A gear motor pulls a spring-lifted catch down by pressing on a pin in its side. This part sits on the motor's shaft and does the pressing. Radial sizes are from the shaft's axis; lengths run along the shaft from the catch's side face, in mm.

- Shaft: 6 diameter, 5.5 over its flat. It ends at 1; the flat runs from 1 to 13. The motor's boss begins at 16.
- Pin: 6 diameter, unhardened steel, parallel to the shaft, reaching from 0 to 8.
- Half a turn must take the pin's axis from 9 to 17.3 off the shaft's axis. At 9 the pin may be free.
- The catch must stay down with the motor unpowered.
- Force on the pin up to 20 N; motor torque 0.7 N m.
- Nothing may swing beyond a radius of 17.
- Dry, lightly greased; 300 a year.

A round disc bored off centre gives the stroke with no profile to mill. It is turned from C45, then reamed and tapped in a jig.

With a diameter of 20 and the bore 4.3 off centre, the pin's axis goes out to 10 + 4.3 + 3 = 17.3. Half a turn later the disc lets it in to 8.7, so it is free at 9. At full stroke the pin's force passes through the shaft's axis and turns nothing, so the motor can be switched off there.

The disc is 12 wide and fits between catch and boss with 2 to spare at each end. It meets the pin over 6 mm.

The bore is reamed to 6.02. An M3 set screw comes in from the thick side, where there are 11.3 mm of thread, and bears on the flat. It sits 3 from the motor's end, so its hole in the rim misses the pin's track.

CAD program (CadQuery, mm):

```python
"""Latch cam."""

import cadquery as cq

CAM_D = 20
CAM_BORE = 6.02
CAM_E = 4.3
CAM_W = 12


def make_latch_cam():
    """An eccentric about the gear motor's shaft, thick side toward -y. z runs toward the motor, from the disc's end that lies 2 off the catch's side face."""
    cam = (
        cq.Workplane("XY")
        .moveTo(0, -CAM_E)
        .circle(CAM_D / 2)
        .moveTo(0, 0)
        .circle(CAM_BORE / 2)
        .extrude(CAM_W)
    )
    screw_hole = cq.Workplane("XZ", origin=(0, 0, CAM_W - 3)).circle(3 / 2).extrude(CAM_D)
    return cam.cut(screw_hole)


result = make_latch_cam()
```
